A therapist sets the wrist angle of a hand orthosis once, and this part must then hold the ball.

Measure from the ball's centre, z toward the elbow. The ball is 9.5 mm in diameter, on a 4.4 mm neck that leans up to 45° off the axis. It has to go in from the front. A lock nut surrounds the joint. It has an M12 x 0.75 thread from z = 3.6 to 10, and ahead of that a 5° cone, 11 mm in diameter at z = 0 and narrowing toward the hand. Its cone and thread run on a bonded MoS2 film, at a friction of 0.05 to 0.1. The nut gets 7.5 N m from a 14 mm spanner and mustn't turn the hand as it tightens.

Behind is an aluminium slide with a 6 mm reamed bore, 9.7 mm deep, its face at z = 15. A 3 mm spring pin crosses it at z = 19.5. The joint must hold 5.2 N m. 150 a year.

The nut's cone calls for something that closes on the ball without turning, so the front is a collet. Three saw cuts 0.6 mm wide make six fingers, slit back to z = 9. They wrap the ball on both sides of its equator. The throat is 9.1 mm, so the 9.5 mm ball snaps in and stays. A 50° flare at the mouth gives the leaning neck room.

Behind the ball the fingers are bored to 8.8 mm, so they bend easily. The thread runs from z = 4.4 to 10, about seven turns. Flats 7 mm across, just ahead of the slide, take a second spanner, so the nut's torque stays off the pin.

The 5.98 mm shank sees 5,200 / 21 = 248 MPa at its shoulder. Fingers that must spring and not wear call for 420 stainless, turned, hardened to spring temper, then ground on cup, cone and shank. With the film on the nut's cone and thread, I estimate a hold of 7.8 N m on a dry ball, to be tested. Bare steel there, at a friction of 0.2, would halve it to about 3.9 N m, short of the 5.2. The film must stay off the ball and cup.

CAD program (FreeCAD, mm):

```python
"""Socket."""

from math import radians, sqrt, tan
import FreeCAD as App
import Part
from FreeCAD import Vector

SLIDE_X = (12, 68)
BALL_X = -3
BALL_D = 9.5
CONE, COLLET_D, LIP, MOUTH = 5, 11, 1.3, 50  # the cone's diameter is taken at the ball's equator; the ball snaps in past the lip
SOCKET_M = 12
SOCKET_RIM = -1.7
SOCKET_THREAD = (4.4, 10)
SOCKET_NOSE_D = 11.2
RUN_IN_D = 11
SOCKET_NECK_D, SOCKET_AF, SOCKET_FLATS_L = 9, 7, 4  # a second spanner holds the socket while the nut is tightened
SOCKET_SHANK_D, SOCKET_SHANK_L, RELIEF_D = 6, 9, 8.8
SLITS, SLIT_W, SLIT_END = 6, 0.6, 9
SOCKET_PIN, SOCKET_PIN_X = (3, 24), 16.5  # lies across the slide's head, 9 deep in it on each side of the shank
FIT = 0.02
TURNED_CHAMFER = 0.4


def turned(edges):
    """A round piece about z from its half section (radius, z)."""
    return Part.Face(Part.Wire(edges)).revolve(Vector(0, 0, 0), Vector(0, 0, 1), 360)


def cone_radius(z):
    """The cone that the lock nut and the socket's fingers share."""
    return COLLET_D / 2 + z * tan(radians(CONE))


def cone_height(radius):
    return (radius - cone_radius(0)) / tan(radians(CONE))


SOCKET_SHOULDER = SLIDE_X[0] - BALL_X
SOCKET_END = SOCKET_SHOULDER + SOCKET_SHANK_L
SOCKET_THROAT = sqrt((BALL_D / 2) ** 2 - LIP ** 2)
SOCKET_MOUTH = SOCKET_THROAT - (LIP + SOCKET_RIM) * tan(radians(MOUTH))
RELIEF_START = sqrt((BALL_D / 2) ** 2 - (RELIEF_D / 2) ** 2)
CONE_END = cone_height(SOCKET_NOSE_D / 2)
SOCKET_NOSE = [(cone_radius(SOCKET_RIM), SOCKET_RIM), (SOCKET_NOSE_D / 2, CONE_END), (RUN_IN_D / 2, CONE_END + 0.4),
               (RUN_IN_D / 2, SOCKET_THREAD[0] - (SOCKET_M - RUN_IN_D) / 2), (SOCKET_M / 2, SOCKET_THREAD[0])]
SOCKET_TAIL = [(SOCKET_M / 2, SOCKET_THREAD[1]), (SOCKET_NECK_D / 2, SOCKET_THREAD[1] + 1), (SOCKET_NECK_D / 2, SOCKET_SHOULDER), ((SOCKET_SHANK_D - FIT) / 2, SOCKET_SHOULDER),
               ((SOCKET_SHANK_D - FIT) / 2, SOCKET_END - TURNED_CHAMFER), (SOCKET_SHANK_D / 2 - TURNED_CHAMFER, SOCKET_END)]
SOCKET_BORE = [(0, SLIT_END), (RELIEF_D / 2, SLIT_END), (RELIEF_D / 2, RELIEF_START)]

corners = [Vector(r, 0, z) for r, z in [(SOCKET_THROAT, -LIP), (SOCKET_MOUTH, SOCKET_RIM), *SOCKET_NOSE, *SOCKET_TAIL, (0, SOCKET_END), *SOCKET_BORE]]
ball = Part.Arc(corners[-1], Vector(BALL_D / 2, 0, 0), corners[0]).toShape()
socket = turned(Part.makePolygon(corners).Edges + [ball])
# the seam of the round faces falls in a slit
socket = socket.rotated(Vector(0, 0, 0), Vector(0, 0, 1), 180 / SLITS)

cuts = []
slit = Part.makeBox(SLIT_W, 2 * SOCKET_M, 2 * SLIT_END, Vector(-SLIT_W / 2, -SOCKET_M, -SLIT_END))
for i in range(SLITS // 2):
    cuts.append(slit.rotated(Vector(0, 0, 0), Vector(0, 0, 1), i * 360 / SLITS))
for side in (-1, 1):
    x = side * (SOCKET_AF + SOCKET_M) / 2
    cuts.append(Part.makeBox(SOCKET_M, SOCKET_M, SOCKET_FLATS_L,
                             Vector(x - SOCKET_M / 2, -SOCKET_M / 2, SOCKET_SHOULDER - SOCKET_FLATS_L)))
cuts.append(Part.makeCylinder(SOCKET_PIN[0] / 2, SOCKET_M,
                              Vector(0, -SOCKET_M / 2, SOCKET_PIN_X - BALL_X), Vector(0, 1, 0)))
for tool in cuts:
    socket = socket.cut(tool)

result = socket.removeSplitter()
Part.show(result)
```
